Design the fixed base of a 150 mm air slide; 600 a year. Datum: centre of the underside, x along travel.

- Two 25 mm pistons at y = ±36.5, z = 21, 7 bar; seals sweep x = 44 to 197.
- Rod covers (22 mm spigot, 24.4 mm flange) close the chambers at x = 14, pushing toward −x with at most 264 N. M5 set screws at x = 3.5 lock them from above and below.
- Links 22 mm wide ride on the rods, x = −197 to −17.
- 28 mm caps close both ends.
- Rail, 32 wide, on z = 37.5: six M8 at 70 pitch.
- Stop blocks, 30 x 124, at x = ±208.5 on z = 37.5, each on four M6 at 16 x 32, pushed outward by 1300 N at z = 66.5, y = 53.
- Machine: five screws at 70 pitch, M8 from above or M10 from below; 8 mm dowels at x = ±195.
- Air: 1/8 taper fittings on the +x end, z = 11, y = 0 and −59.
- Switches: 4.2 mm grooves.
- The table passes at z = 41, or 40 beyond y = ±53.

We cannot drill small holes deep.

The rod-side air has to travel 217 mm from the end face to the covers. We cannot drill that at 5 mm, so the body is a 6063-T6 extrusion with the passage and switch grooves in its section, sawn, milled, bored and hard anodised.

From x = 14 to the +x end each bore is a closed chamber, ending in a conical shoulder that takes the cover's 264 N. Toward −x it opens into a trough 28 wide with its floor at 8, which leaves the links 3 mm a side. Near the head the bore widens to 27 mm, so the air enters where no seal rubs.

Shallow pockets leave the base three bearing strips. Under the bores 3.5 mm of wall remains, at 0.7 x 12.5 / 3.5 = 2.5 MPa.

The stop blocks sit in cross recesses up to 2.5 mm deep, so the body's shoulders take the 1300 N and the screws only the tipping.

CAD program (build123d, mm):

```python
"""Body."""

import math
from build123d import *

LEAD_IN = 0.5
EDGE_BREAK = 0.2
SIDES = (-1, 1)
SEAL_LEAD_ANGLE = 30
TAP_DRILL = {3: 2.5, 5: 4.2, 6: 5.0, 8: 6.8, 10: 8.5}
M8_CLEAR, M8_CBORE, M8_CBORE_DEPTH = 9, 14, 14
BODY_L, WIDTH, BODY_H = 476, 132, 40
CROWN_W, SHOULDER_Z, LIP_W, LIP_Z = 104, 39, 124, 32
LEDGE_Z, LEDGE_CHAMFER, FOOT_CHAMFER = 21, 1.2, 0.5
CHANNEL_BACK_Y = 57.5
SWITCH_Y, SWITCH_Z, SWITCH_D, SWITCH_MOUTH = 54.8, 26.5, 4.2, 3  # round groove for D-A9 and D-M9 switches
BASE_RELIEF_Y, BASE_RELIEF_DEPTH = (16, 42), 0.8
BASE_POCKET_XS, BASE_POCKET_Y, BASE_POCKET_DEPTH, POCKET_CORNER = ((-222, -8), (30, 203)), (11, 53), 5, 9
SEAT_Z, SEAT_PLAY = 37.5, 0.05
BORE_D, BORE_Y, BORE_Z = 25, 36.5, 21
CAP_SEAT_D, CAP_SEAT_DEPTH = 28, 20
RING_GROOVE_D, RING_GROOVE_W, RING_GROOVE_AT = 29.4, 1.3, 2.1  # DIN 472, size 28
CAP_LEAD_D, CAP_LEAD_ANGLE = 29, 20  # leads the head cap's O-ring from the ring groove into its seat, ISO 3601-2
FEED_ROOM_D, FEED_ROOM_DEPTH, BORE_MOUTH_D = 27, 32, 26.6  # wider than the piston seal, which so passes the head feed untouched
BORE_DRILL_D, BORE_DRILL_POINT, BORE_END_X, REAM_SHORT = 24.6, 118, 14, 0.5  # each bore ends in a conical shoulder for its rod cover
COVER_SEAT_D, COVER_SEAT_LEAD_IN = 22, 1  # the rod cover seals beyond the shoulder
TROUGH_X, TROUGH_W, TROUGH_Z = (-206, -12), 28, 8
MOUNT_PITCH, MOUNT_COUNT = 70, 5
MOUNT_THREAD, MOUNT_THREAD_DEPTH = 10, 18
BASE_DOWEL_X, BASE_DOWEL_DEPTH, BASE_SLOT_L = 195, 8, 10
DOWEL_D = 8
PORT_D = 9.73
PORT_DRILL = 8.8
PORT_Z, EDGE_PORT_Y = 11, -59
PORT_THREAD_DEPTH = 9.5
PORT_DRILL_DEPTH = 12.5
PASSAGE_Y, PASSAGE_D = -57.5, 5
CROSS_DRILLINGS = ((21, 123), (212, 102))  # x and depth: to the lengthwise passage, and behind both pistons
SPOT_X, SPOT_Y, SPOT_D = 234, (1.5, 4.5), 1.8
RAIL_W = 32
RAIL_SCREW_COUNT = 6
STOP_BLOCK_X = 208.5
STOP_BLOCK_T = 30
STOP_BLOCK_PLAY = 0.1
STOP_SCREW_PITCH = (16, 32)
STOP_THREAD_DEPTH = 14
STOP_DRILL_DEPTH = 17
COVER_X = -8
LOCK_AT = 11.5
BORES = [s * BORE_Y for s in SIDES]
BORE_CENTRES = [(y, BORE_Z) for y in BORES]
MOUNT_XS = [MOUNT_PITCH * (k - (MOUNT_COUNT - 1) / 2) for k in range(MOUNT_COUNT)]
RAIL_SCREW_XS = [MOUNT_PITCH * (k - (RAIL_SCREW_COUNT - 1) / 2) for k in range(RAIL_SCREW_COUNT)]
STOP_SCREWS = [(i * STOP_SCREW_PITCH[0] / 2, j * STOP_SCREW_PITCH[1] / 2) for i in SIDES for j in SIDES]
BODY_STOP_SCREWS = [(s * STOP_BLOCK_X + x, y) for s in SIDES for x, y in STOP_SCREWS]
LOCK_SCREWS = [(COVER_X + LOCK_AT, y) for y in BORES]
END_PORTS = [(0, PORT_Z), (EDGE_PORT_Y, PORT_Z)]
FEED_DEPTH, BORE_DEPTH = BODY_L / 2 - CROSS_DRILLINGS[1][0], BODY_L / 2 - BORE_END_X


def mirrored(half):
    """A closed outline from its right half."""
    return [*half, *[(-u, v) for u, v in reversed(half)]]


def on_face(normal, level, points):
    """Places on the face with that outward normal; points are its two other coordinates, in the order x, y, z."""
    k, sign = "XYZ".index(normal[1]), 1 if normal[0] == "+" else -1
    way = tuple(sign * (i == k) for i in range(3))
    return Locations(*[Plane((*p[:k], level, *p[k:]), z_dir=way).location for p in points])


def hole_cutter(steps, point=0, lead=LEAD_IN):
    """What a hole takes away below z = 0: steps of (diameter, depth), a drill's point angle, a chamfered mouth."""
    outline, top = [(0, 0)], 0
    if lead:
        outline, top = [(0, 0), (steps[0][0] / 2 + lead, 0)], lead
    for d, depth in steps:
        outline += [(d / 2, -top), (d / 2, -depth)]
        top = depth
    outline.append((0, -top - (steps[-1][0] / 2 / math.tan(math.radians(point / 2)) if point else 0)))
    return Solid.revolve(Face(Wire.make_polygon([(r, 0, z) for r, z in outline])), 360, Axis.Z)


def hole(*steps, point=0, lead=LEAD_IN):
    add(hole_cutter(steps, point, lead), mode=Mode.SUBTRACT)


def tapped_hole(d, thread_depth, drill_depth):
    hole((d, thread_depth), (TAP_DRILL[d], drill_depth), point=140)


def port_hole(depth):
    hole((PORT_D, PORT_THREAD_DEPTH), (PORT_DRILL, depth), point=118, lead=EDGE_BREAK)


def lead_cone(mouth_d, d, angle=SEAL_LEAD_ANGLE):
    """A lead-in for seals, cut below z = 0."""
    length = (mouth_d - d) / 2 / math.tan(math.radians(angle))
    add(Solid.make_cone(d / 2, mouth_d / 2, length, Plane.XY.offset(-length)), mode=Mode.SUBTRACT)


def body_outline():
    near, far = BASE_RELIEF_Y
    return mirrored([
        (near - BASE_RELIEF_DEPTH, 0), (near, BASE_RELIEF_DEPTH), (far, BASE_RELIEF_DEPTH), (far + BASE_RELIEF_DEPTH, 0),
        (WIDTH / 2 - FOOT_CHAMFER, 0), (WIDTH / 2, FOOT_CHAMFER), (WIDTH / 2, LEDGE_Z - LEDGE_CHAMFER), (WIDTH / 2 - LEDGE_CHAMFER, LEDGE_Z),
        (CHANNEL_BACK_Y, LEDGE_Z), (CHANNEL_BACK_Y, LIP_Z), (LIP_W / 2 - FOOT_CHAMFER, LIP_Z), (LIP_W / 2, LIP_Z + FOOT_CHAMFER),
        (LIP_W / 2, SHOULDER_Z), (CROWN_W / 2, SHOULDER_Z), (CROWN_W / 2, BODY_H)])


def body_section():
    with BuildSketch() as section:
        Polygon(*body_outline(), align=None)
        with Locations([(s * SWITCH_Y, SWITCH_Z) for s in SIDES]):
            Circle(SWITCH_D / 2, mode=Mode.SUBTRACT)
        with Locations([(s * CHANNEL_BACK_Y, SWITCH_Z) for s in SIDES]):
            Rectangle(2 * (CHANNEL_BACK_Y - SWITCH_Y), SWITCH_MOUTH, mode=Mode.SUBTRACT)
        with Locations((PASSAGE_Y, PORT_Z)):
            Circle(PASSAGE_D / 2, mode=Mode.SUBTRACT)
    return section.sketch


section = Plane.YZ * body_section()
end = BODY_L / 2
with BuildPart() as body:
    extrude(section, amount=end, both=True)
    with BuildSketch(Plane.YZ):
        with Locations(BORE_CENTRES):
            Circle(COVER_SEAT_D / 2)
    extrude(amount=end, both=True, mode=Mode.SUBTRACT)
    # Rail seat, and the cross recesses that take the stop blocks' impact
    with BuildSketch(Plane.XY.offset(SEAT_Z)):
        Rectangle(BODY_L, RAIL_W + SEAT_PLAY)
        with Locations([(s * STOP_BLOCK_X, 0) for s in SIDES]):
            Rectangle(STOP_BLOCK_T + STOP_BLOCK_PLAY, WIDTH)
    extrude(amount=BODY_H, mode=Mode.SUBTRACT)
    # Troughs for the links
    with BuildSketch(Plane.XY.offset(TROUGH_Z)):
        with Locations([(sum(TROUGH_X) / 2, y) for y in BORES]):
            RectangleRounded(TROUGH_X[1] - TROUGH_X[0], TROUGH_W, POCKET_CORNER)
    extrude(amount=BODY_H, mode=Mode.SUBTRACT)
    # Shallow pockets leave the base three bearing strips
    with BuildSketch():
        for x0, x1 in BASE_POCKET_XS:
            with Locations([((x0 + x1) / 2, s * sum(BASE_POCKET_Y) / 2) for s in SIDES]):
                RectangleRounded(x1 - x0, BASE_POCKET_Y[1] - BASE_POCKET_Y[0], POCKET_CORNER)
    extrude(amount=BASE_POCKET_DEPTH, mode=Mode.SUBTRACT)
    # Cap seats with their ring grooves
    for normal, level in (("+X", end), ("-X", -end)):
        with on_face(normal, level, BORE_CENTRES):
            hole((CAP_SEAT_D, RING_GROOVE_AT), (RING_GROOVE_D, RING_GROOVE_AT + RING_GROOVE_W), (CAP_SEAT_D, CAP_SEAT_DEPTH))
    with on_face("+X", end - RING_GROOVE_AT - RING_GROOVE_W, BORE_CENTRES):
        lead_cone(CAP_LEAD_D, CAP_SEAT_D, CAP_LEAD_ANGLE)
    with on_face("-X", CAP_SEAT_DEPTH - end, BORE_CENTRES):
        hole((BORE_D, end + TROUGH_X[0] + POCKET_CORNER - CAP_SEAT_DEPTH))
    # Bores, from the feed room down to the rod covers' shoulder, with a lead-in for each seal
    with on_face("+X", end, BORE_CENTRES):
        hole((FEED_ROOM_D, FEED_ROOM_DEPTH), (BORE_D, BORE_DEPTH - REAM_SHORT), (BORE_DRILL_D, BORE_DEPTH), point=BORE_DRILL_POINT, lead=0)
    with on_face("+X", end - FEED_ROOM_DEPTH, BORE_CENTRES):
        lead_cone(BORE_MOUTH_D, BORE_D)
    with on_face("+X", BORE_END_X, BORE_CENTRES):
        hole((COVER_SEAT_D, 2 * COVER_SEAT_LEAD_IN), lead=COVER_SEAT_LEAD_IN)
    # Air: end ports, side ports and the two cross drillings
    with on_face("+X", end, END_PORTS[:1]):
        port_hole(FEED_DEPTH)
    for normal, level in (("+X", end), ("-X", -end)):
        with on_face(normal, level, END_PORTS[1:]):
            port_hole(PORT_DRILL_DEPTH)
    for x, depth in CROSS_DRILLINGS:
        with on_face("+Y", WIDTH / 2, [(x, PORT_Z)]):
            port_hole(depth)
    # Underside: rail screws, mounting threads, dowel hole and slot
    with on_face("-Z", 0, [(x, 0) for x in RAIL_SCREW_XS]):
        hole((M8_CBORE, M8_CBORE_DEPTH), (M8_CLEAR, BODY_H))
    with on_face("-Z", 0, [(x, 0) for x in MOUNT_XS]):
        hole((MOUNT_THREAD, MOUNT_THREAD_DEPTH), (TAP_DRILL[MOUNT_THREAD], BODY_H))
    with on_face("-Z", 0, [(BASE_DOWEL_X, 0)]):
        hole((DOWEL_D, BASE_DOWEL_DEPTH), point=140)
    with BuildSketch():
        with Locations((-BASE_DOWEL_X, 0)):
            SlotOverall(BASE_SLOT_L, DOWEL_D)
    extrude(amount=BASE_DOWEL_DEPTH, mode=Mode.SUBTRACT)
    # Top: mounting counterbores, stop block threads, two spot marks
    with on_face("+Z", SEAT_Z, [(x, 0) for x in MOUNT_XS]):
        hole((M8_CBORE, M8_CBORE_DEPTH))
    with on_face("+Z", SEAT_Z, BODY_STOP_SCREWS):
        tapped_hole(6, STOP_THREAD_DEPTH, STOP_DRILL_DEPTH)
    with on_face("+Z", SEAT_Z, [(SPOT_X, y) for y in SPOT_Y]):
        Cone(0, SPOT_D / 2, SPOT_D / 2, align=(Align.CENTER, Align.CENTER, Align.MAX), mode=Mode.SUBTRACT)
    # Set screws of the rod covers, from above and below
    with on_face("+Z", BODY_H, LOCK_SCREWS):
        hole((5, BODY_H - BORE_Z), lead=EDGE_BREAK)
    with on_face("-Z", BASE_RELIEF_DEPTH, LOCK_SCREWS):
        hole((5, BORE_Z), lead=EDGE_BREAK)

result = body.part
```
